We need the lid over the equipment bay of a survey drone, 150 a year. It continues the pod's outer surface. In millimetres, x forward and z from the ground, half-width and crown are 126/489 at x 100, 127/496 at 200, 129/510 at 300, 130/525 at 400, 130/535 at 500, 128/535 at 600 and 122/524 at 700. The widest line is at z 370; each quarter above it is a cubic curve with handles of 0.62 and 1.5° draft at the crown.

The opening runs from x 116 to 651 and down to z 438, where 3 mm foam tape should be squeezed to 2. The end sills, rebated for the same tape, and the bow under the middle screws lie 0.88 inside the outer surface. M3 button screws stand at x 124, y ±95; x 386, y ±112; x 643, y ±108. Suction reaches 50 N. Sun, rain, −20 to 50 °C.

The lid has to follow a double-curved surface and stay outdoors, so I form it from ASA sheet. A male tool suits it: the inner face, which meets seal and sills, copies the tool, and the sides lean inward as they rise, so the part lifts off.

The wall finishes at 0.8 mm, which fits over sills that lie 0.88 mm inside the surface. The lower edge stops at z 440 and leaves the 2 mm that the squeezed tape needs. The ends run from x 117 to 650, with 1 mm of gap at each.

Six screws share 50 N of suction, about 8 N each, so I add no ribs. Their holes are 3.6 mm, drilled square to the surface in a jig. That gives an M3 screw 0.6 mm of play for the spread of a formed part, and the 5.7 mm head still covers the hole. The end screws stand outside the tape, but the two holes at x 386 open inside it, where rain would creep under a bare head into the bay. So those two screws each get an M3 sealing washer, 7 mm across, of stainless steel with a bonded EPDM face. Even with the screw hard to one side of its hole, the rubber laps the edge by over 1 mm. The washer lifts the head by about 1 mm, which an M3 x 8 screw has to spare.

The model, in FreeCAD:

```python
"""Top hatch."""

import FreeCAD as App
import Part
from FreeCAD import Vector
from math import atan2, cos, radians, sin, tan

LEFT, RIGHT = SIDES = (1, -1)
UPPER, LOWER = 1, -1
POD_ROWS = [
    (-500, 97, 303, 464), (-400, 110, 289, 479), (-300, 118, 281, 486), (-200, 122, 276, 488),
    (-100, 124, 274, 489), (0, 125, 273, 488), (100, 126, 272, 489), (200, 127, 272, 496),
    (300, 129, 272, 510), (400, 130, 272, 525), (500, 130, 273, 535), (600, 128, 275, 535),
    (700, 122, 280, 524), (800, 110, 290, 502), (880, 93, 303, 475), (945, 70, 320, 445),
    (990, 44, 338, 415), (1012, 22, 354, 392), (1020, 7, 365, 376),
]
POD_WIDEST_Z = 370
POD_FULLNESS = {UPPER: 0.62, LOWER: 0.74}  # 0.55 is an ellipse
POD_DRAFT = 1.5
POD_WALL = 0.8
HATCH_X, HATCH_Z = (117, 650), 440
HATCH_BOW = (386, 112)
SILLS = {
    "Hatch rear sill": (110, 134, (124, 95), UPPER), "Hatch front sill": (633, 660, (643, 108), UPPER),
    "Belly rear sill": (-195, -168, (-176, 50), LOWER), "Belly front sill": (45, 72, (53, 50), LOWER),
}


def rod(d, start, end):
    way = end - start
    return Part.makeCylinder(d / 2, way.Length, start, way)


def block(xs, ys, zs):
    size = [high - low for low, high in (xs, ys, zs)]
    return Part.makeBox(*size, Vector(xs[0], ys[0], zs[0]))


def quarter(half, end):
    """Bezier points (y, z) of a quarter section, from the crown or keel to the widest line."""
    way = UPPER if end > POD_WIDEST_Z else LOWER
    full = POD_FULLNESS[way]
    return [(0, end), (full * half, end - way * full * half * tan(radians(POD_DRAFT))),
            (half, POD_WIDEST_Z + full * (end - POD_WIDEST_Z)), (half, POD_WIDEST_Z)]


def pod_section(x, half, keel, crown):
    edges = []
    for side, end, order in ((LEFT, keel, 1), (LEFT, crown, -1), (RIGHT, crown, 1), (RIGHT, keel, -1)):
        curve = Part.BezierCurve()
        curve.setPoles([Vector(x, side * y, z) for y, z in quarter(half, end)][::order])
        edges.append(curve.toShape())
    return Part.Wire(edges)


def pod_rows(inset):
    rows = []
    for k, (x, half, keel, crown) in enumerate(POD_ROWS):
        aft, ahead = POD_ROWS[max(k - 1, 0)], POD_ROWS[min(k + 1, len(POD_ROWS) - 1)]
        lean = atan2(aft[1] - ahead[1], ahead[0] - aft[0])
        step = inset * cos(lean)
        rows.append((x - inset * sin(lean), half - step, keel + step, crown - step))
    return rows


def hull(inset=0):
    """The pod as a solid, so far inside its skin."""
    # solid, not ruled, not closed, up to degree 8
    return Part.makeLoft([pod_section(*row) for row in pod_rows(inset)], True, False, False, 8)


POD = hull()


def touching(start, way):
    """The point where a line leaves the pod, and the pod's normal there."""
    line = Part.makeLine(start, start + way * 400)
    point = max((v.Point for v in POD.common(line).Vertexes), key=lambda p: p.dot(way))
    face = min(POD.Faces, key=lambda f: f.distToShape(Part.Vertex(point))[0])
    return point, face.normalAt(*face.Surface.parameter(point))


def on_skin(x, y, way):
    """On the back or the belly."""
    return touching(Vector(x, y, POD_WIDEST_Z), Vector(0, 0, way))


def pod_shell(xs, ys, zs, inner=POD_WALL):
    return block(xs, ys, zs).common(POD).cut(hull(inner))


def bow_screws():
    """These open inside the seal, so each screw takes a sealing washer."""
    return [on_skin(HATCH_BOW[0], side * HATCH_BOW[1], UPPER) for side in SIDES]


def cover_screws(way):
    sills = [on_skin(x, side * y, way) for _, _, (x, y), where in SILLS.values() if where == way for side in SIDES]
    return sills + bow_screws() if way == UPPER else sills


xs = HATCH_X
zs = (HATCH_Z, 600)
way = UPPER

part = pod_shell(xs, (-200, 200), zs)
for point, normal in cover_screws(way):
    part = part.cut(rod(3.6, point - normal * 3, point + normal * 2))

result = part
Part.show(result)
```
